- Gives a skid-turning robot car its grip on classroom floors.
- Rolling radius: 34 mm.
- Rim, measured from the wheel's middle plane: seat 50 mm in diameter between flanges at ±11 mm; flanges 53 mm in diameter, outer faces at ±12.5.
- Inside it lies a soft ring, 63 mm in diameter and 16 wide, which backs the tread.
- Screw heads on the car's side come within 18.3 mm of the middle plane.
- Load 7 N; when the car spins, up to 5 N sideways at the floor. It must not creep on the rim at 0.19 N m.
- The same tyre serves both sides of the car.
- Dry, dusty floors. 8,000 a year.

Grip and sideways scrubbing call for rubber, here natural rubber, compression moulded. The hollow inside needs a loose core, and the tyre is stretched off it after moulding.

The outside is 68 mm and the tread wall 2.5 mm, which leaves the 63 mm inside for the soft ring. The beads have a 49.5 mm bore, so they sit stretched on the 50 mm seat against the flanges, and glue stops them creeping. The sidewalls bulge to 26 mm overall, 5.3 mm clear of the screw heads.

Four grooves run round the tread, 0.7 to 0.9 mm deep, so at least 1.6 mm of rubber remains under them. Slanted cross grooves and short shoulder cuts complete the pattern. The inner half is the outer half turned over, so the tyre fits either side. Wear from spinning has to be tested.

CAD program (FreeCAD, mm):

```python
"""Tyre."""

import math
import FreeCAD as App
import Part
from FreeCAD import Vector

TYRE_D, TYRE_W = 68, 26  # over the side walls' bulge; 24.2 at the rim
RIM_D, RIM_W, SEAT_D, FLANGE_T = 53, 25, 50, 1.5
ROOT_R = 0.5
TYRE_WALL, BEAD_Z, BEAD_STRETCH, BEAD_TOE = 2.5, 9, 0.25, 0.4  # the beads are stretched onto the seat
SHOULDER_R, SHOULDER_Z, CROWN_DROP = 32.2, 12.4, 0.2
GROOVE_W, GROOVE_DEPTH, MID_GROOVE_Z, SIDE_GROOVE_Z = 0.8, 0.9, 1.7, 8.5
TREAD_PITCHES, TREAD_SLANT, TREAD_STAGGER, SIPES = 12, 22, 6, 36

X, Y, Z = Vector(1, 0, 0), Vector(0, 1, 0), Vector(0, 0, 1)


def polyline(*points):
    """Straight edges through (x, z) points."""
    return Part.makePolygon([Vector(x, 0, z) for x, z in points]).Edges


def radius_arc(start, end, radius):
    """The short arc between two (x, z) points, bulging away from the axis."""
    a, b = Vector(start[0], 0, start[1]), Vector(end[0], 0, end[1])
    chord = b - a
    out = Vector(-chord.z, 0, chord.x).normalize()
    if out.x < 0:
        out = -out
    sagitta = radius - math.sqrt(radius**2 - (chord.Length / 2) ** 2)
    return Part.Arc(a, (a + b) * 0.5 + out * sagitta, b).toShape()


crown, seat, flange = TYRE_D / 2, SEAT_D / 2, RIM_W / 2 - FLANGE_T
floor, inside, bulge = crown - GROOVE_DEPTH, crown - TYRE_WALL, (RIM_D / 2 + SHOULDER_R) / 2
(m0, m1), (s0, s1) = ((z - GROOVE_W / 2, z + GROOVE_W / 2) for z in (MID_GROOVE_Z, SIDE_GROOVE_Z))
middle, block = (MID_GROOVE_Z + SIDE_GROOVE_Z) / 2, (SIDE_GROOVE_Z - MID_GROOVE_Z) / math.cos(math.radians(TREAD_SLANT))
pitch, lag = 360 / TREAD_PITCHES, math.degrees((SIDE_GROOVE_Z - middle) * math.tan(math.radians(TREAD_SLANT)) / crown)

grooves = []  # the outer half of the tread
slanted = App.Placement(Vector(floor + 0.1, 0, middle), App.Rotation(X, TREAD_SLANT))
for start, count, length, shift in (
    (0, TREAD_PITCHES, block, 0),
    (pitch / 2, TREAD_PITCHES // 2, 0.75 * block, 0.125 * block),
    (1.5 * pitch, TREAD_PITCHES // 2, 0.45 * block, 0),
):
    for i in range(count):
        groove = Part.makeBox(2, GROOVE_W, length, Vector(0, -GROOVE_W / 2, shift - length / 2))
        turn = App.Placement(Vector(), App.Rotation(Z, start - TREAD_STAGGER + i * 360 / count))
        grooves.append(groove.transformed((turn * slanted).toMatrix()))

leaning = App.Placement(Vector(SHOULDER_R + 0.3, 0, SHOULDER_Z - 1.3), App.Rotation(Y, -22))
for k in range(SIPES):  # every third sipe runs on from a cross groove
    length = 3 if k % 3 else 4.7
    sipe = Part.makeBox(2, GROOVE_W, length, Vector(0, -GROOVE_W / 2, 2 - length))
    turn = App.Placement(Vector(), App.Rotation(Z, k * 360 / SIPES - TREAD_STAGGER - lag))
    grooves.append(sipe.transformed((turn * leaning).toMatrix()))

side = Part.Arc(
    Vector(RIM_D / 2 + 0.2, 0, RIM_W / 2 - 0.4),
    Vector(bulge, 0, TYRE_W / 2),
    Vector(SHOULDER_R, 0, SHOULDER_Z),
).toShape()
shoulder = radius_arc((SHOULDER_R, SHOULDER_Z), (crown - CROWN_DROP, s1), 5)
tread = polyline(
    (crown - CROWN_DROP, s1), (floor, s1), (floor, s0), (crown - CROWN_DROP, s0),
    (crown, m1), (floor, m1), (floor, m0), (crown, m0),
)
lining = radius_arc((inside, BEAD_Z - 1), (bulge - 0.3, TYRE_W / 2 - TYRE_WALL), TYRE_WALL)
bead = polyline(
    (bulge - 0.3, TYRE_W / 2 - TYRE_WALL),
    (seat - BEAD_STRETCH + BEAD_TOE, BEAD_Z - BEAD_TOE),
    (seat - BEAD_STRETCH, BEAD_Z),
    (seat - BEAD_STRETCH, flange - ROOT_R),
    (seat + ROOT_R, flange),
    (RIM_D / 2 + 0.1, flange + 0.1),
    (RIM_D / 2 + 0.2, RIM_W / 2 - 0.4),
)
half = [side, shoulder] + tread + [lining] + bead
outline = half + [edge.mirror(Vector(), Z) for edge in half]
outline += polyline((crown, m0), (crown, -m0)) + polyline((inside, BEAD_Z - 1), (inside, 1 - BEAD_Z))
profile = Part.Face(Part.Wire(Part.sortEdges(outline)[0]))
tyre = profile.revolve(Vector(), Z, 360)

# the inner half is the same, turned over
tyre = tyre.cut(grooves + [groove.rotated(Vector(), X, 180) for groove in grooves])

result = tyre
Part.show(result)
```
